Eight a year are needed of a short fore-and-aft support that hangs a wheel drive's upright plates under the cross members of a small rover. It has to fit two frames. Measured from the bolt at the first cross member, frame one has its second member at 161 mm and the plate's two bolts at 73 and 173 mm; frame two has them at 120, and at 38 and 138 mm. The members bear on a level face and the plates on an upright one, on the left or the right, all with M5 bolts. At peak drive one plate bolt can load it with 350 N, along with 6 N m of twist.

A level face and an upright face at right angles make an angle section, so I saw it from 20 × 20 × 3 mm aluminium angle and drill it in a jig.

To serve both frames, it carries the holes of both: seven positions at 0, 38, 73, 120, 138, 161 and 173 mm. To serve either hand, both legs have all seven, 12 mm from the heel. That is fourteen 5.5 mm holes where the members and the plate use four, but there is one part to make and none to mix up.

The spare holes cost little. In frame one, 350 N at 73 mm between supports 161 mm apart gives 14 N m. An angle loaded along one leg also bows sideways, which leaves about 183 mm³ at the drilled section: 76 MPa. Of the 6 N m of twist the nearer member takes 3.3, which over 78 mm³ adds 42 MPa of shear. Together, √(76² + 3 × 42²), they count as 105 MPa. The same load on the outer plate bolt is worse: in frame two that bolt lies 18 mm past the second member, which then takes all 6 N m. That makes 77 MPa of shear and 34 of bending, together 138 MPa, against a yield near 170. An open angle does twist visibly under load, so what hangs from it needs clearance. The length is 207 mm.

The model, in OpenSCAD:

```openscad
/* Rail. Both legs carry the same holes, so that one angle serves either side.
Drawn upside down, for one hand: x runs from the bolt at the first member, the members bear on the face z = 0, and the leg that points up here hangs down in use; for the other hand the legs change places */

$fn = 96;

CLEAR_5 = 5.5;  // clearance hole for an M5 screw
ANGLE = [20, 3];
RAIL_GAUGE = 12;
RAIL_END = 22;
AXLE_X = 435;
HANGER_BOLTS = [-75, 25];
HANGER_RIM = 12;

// members of the halves A and B
A_CHANNEL = 287;
A_BAR = 448;  // the outer member that the drive hangs from
B_CHANNEL = 322;
B_TIE = 442;

// from the first member of either half, in rising order
RAIL_HOLES = [
    0,
    AXLE_X + HANGER_BOLTS[0] - B_CHANNEL,
    AXLE_X + HANGER_BOLTS[0] - A_CHANNEL,
    B_TIE - B_CHANNEL,
    AXLE_X + HANGER_BOLTS[1] - B_CHANNEL,
    A_BAR - A_CHANNEL,
    AXLE_X + HANGER_BOLTS[1] - A_CHANNEL
];

eps = 0.01;

// Circles to cut through a piece.
module holes(spots, d) {
    for (spot = spots)
        translate(spot)
            circle(d = d);
}

module rail() {
    row = RAIL_HOLES;
    first = row[0];
    last = row[len(row) - 1];
    leg = ANGLE[0];
    wall = ANGLE[1];

    difference() {
        translate([first - RAIL_END, 0, 0])
            rotate([90, 0, 90])
                linear_extrude(height = last - first + RAIL_END + HANGER_RIM)
                    polygon([[0, 0], [leg, 0], [leg, wall], [wall, wall], [wall, leg], [0, leg]]);

        for (turn = [0, 90])
            rotate([turn, 0, 0])
                linear_extrude(height = 2 * (wall + eps), center = true)
                    holes([for (x = row) [x, RAIL_GAUGE]], CLEAR_5);
    }
}

rail();
```
